An upright air cylinder balances the weight of a wafer robot's lift, and this part hangs it from the back of the robot's mounting plate. The cylinder's axis is 41.5 mm from the plate's flat back; its 21 mm body ends in a shoulder, and above that a threaded nose 15.88 mm across and 12.7 mm long takes a nut 6 mm high and 22 mm across flats, while a moving yoke comes down to 20 mm above the shoulder and a moving drum passes 27 mm from the axis. The rod's push forces the cylinder down with 77 N, or with 128 N if a failed regulator lets 450 kPa onto the 285 mm² piston; we need 100 a year, for a clean room at 18 to 28 °C.

The cylinder pushes itself down, so its nose nut can rest on a shelf and carry the whole load. The nose sets the shelf's thickness: 6 mm plus the 6 mm nut uses 12 of its 12.7 mm. The shelf is 30 mm wide with a round end, so it also supports the nut's corners, which are 25.4 mm across. The 16 mm hole leaves the nose 0.12 mm of play.

The foot points down. It is 12 mm thick and reaches 16 mm below the shelf. Where the shelf leaves the foot, 128 N x 29.5 mm on a 30 x 6 mm section gives 21 MPa, which is low for 6061-T6. The two M4 threads lie 8 mm above the foot's lower edge, and each screw takes 128 x 41.5 / 8 / 2 = 332 N. The bracket is milled in one piece, so there is no joint at the corner.

The model, in build123d:

```python
"""Cylinder bracket."""

import math
from typing import NamedTuple
from build123d import *

UP = Vector(0, 0, 1)
DOWN = Vector(0, 0, -1)
RIGHT = Vector(1, 0, 0)
FRONT = Vector(0, -1, 0)
ZERO = Vector(0, 0, 0)
BOTH, CUT = (-1, 1), Mode.SUBTRACT
PITCH = {2: 0.4, 3: 0.5, 4: 0.7, 5: 0.8, 8: 1.25}
CAP_SUNK = {3: 3, 4: 4.5}
CAP = "ISO4762"
COVER_D = 220
SHEET = 1.5
DIMPLE_H = 2
PLATE_T = 12
DECK_Z = 153
DECK_T = 8
DECK_SPAN = 144
DECK_PAIR = 24
PLATE_Y = -COVER_D / 2 + SHEET + DIMPLE_H
PLATE_BACK = PLATE_Y + PLATE_T
CYLINDER_AT = Vector(-76.5, -53, 0)
NOSE_Z = 224
SHELF_W = 30
SHELF_T = 6
SHELF_FOOT = 12
SHELF_DROP = 16
NOSE_HOLE = 16
SHELF_SPAN = 16
SHELF_AT = CYLINDER_AT + UP * NOSE_Z


def pair(centre, way, span):
    return [Vector(centre) + way * side * span / 2 for side in BOTH]


def square(centre, way, span, other, other_span):
    return [p for c in pair(centre, way, span) for p in pair(c, other, other_span)]


def recessed(thick, sunk):
    """Grip and counterbore of a screw whose head is sunk in a piece."""
    return thick - sunk, sunk


class Screws(NamedTuple):
    """Like screws. mouths: where they enter the tapped piece; way: toward the heads (None: away from the
    line x = y = 0); grip: from the mouth to the head's seat; sunk: depth of the counterbore."""
    kind: str
    m: int
    length: int
    mouths: list
    way: Vector
    grip: float
    sunk: float = 0

    def axes(self, origin=ZERO):
        return [(Vector(p) - origin, Vector(*tuple(p)[:2]).normalized() if self.way is None else self.way) for p in self.mouths]

    def only(self, *which):
        return self._replace(mouths=[self.mouths[k] for k in which])


DECK_SCREWS = Screws(CAP, 4, 16, square((0, PLATE_BACK, DECK_Z + DECK_T / 2), RIGHT, DECK_SPAN, RIGHT, DECK_PAIR), FRONT, *recessed(PLATE_T, CAP_SUNK[4]))
SHELF_SCREWS = DECK_SCREWS._replace(mouths=pair((CYLINDER_AT.X, PLATE_BACK, NOSE_Z - SHELF_DROP / 2), RIGHT, SHELF_SPAN))


def on(point, way, x=None):
    """A place whose z points along way."""
    return Location(Plane(origin=point, x_dir=x, z_dir=way))


def about(width, middle=0):
    return middle - width / 2, middle + width / 2


def block(xs, ys, zs, mode=Mode.ADD):
    with Locations((sum(xs) / 2, sum(ys) / 2, sum(zs) / 2)):
        Box(abs(xs[1] - xs[0]), abs(ys[1] - ys[0]), abs(zs[1] - zs[0]), mode=mode)


def rod(d, length, start=ZERO, way=UP, mode=Mode.ADD):
    with Locations(on(start, way)):
        Cylinder(d / 2, length, align=(Align.CENTER, Align.CENTER, Align.MIN), mode=mode)


def bore(d, depth, start=ZERO, way=UP):
    rod(d, depth, start, way, CUT)


def cone(d0, d1, length, start, way, mode=Mode.ADD):
    with Locations(on(start, way)):
        Cone(d0 / 2, d1 / 2, length, align=(Align.CENTER, Align.CENTER, Align.MIN), mode=mode)


def drill(d, depth, start, way):
    """A blind hole that ends in the drill's point."""
    bore(d, depth, start, way)
    cone(d, 0, 0.3 * d, Vector(start) + way * depth, way, CUT)


def thread(m, reach, start, way):
    """A blind tapped hole for a screw that goes in by reach."""
    depth = math.ceil(2 * (reach + 1.5 * PITCH[m])) / 2
    bore(m, depth, start, way)
    drill(m - PITCH[m], depth + 2 * PITCH[m], start, way)


def tapped(screws, origin, through=None):
    with Locations(*[on(mouth, way) for mouth, way in screws.axes(origin)]):
        if through:
            bore(screws.m, through, ZERO, DOWN)
        else:
            thread(screws.m, screws.length - screws.grip, ZERO, DOWN)


wall = PLATE_BACK - SHELF_AT.Y
with BuildPart() as part:
    with BuildSketch():
        Circle(SHELF_W / 2)
        Rectangle(SHELF_W, -wall, align=(Align.CENTER, Align.MAX))
    extrude(amount=SHELF_T)
    block(about(SHELF_W), (wall, wall + SHELF_FOOT), (-SHELF_DROP, 0))
    bore(NOSE_HOLE, SHELF_T)  # 5/8 inch nose
    tapped(SHELF_SCREWS, SHELF_AT, SHELF_FOOT)

result = part.part
```
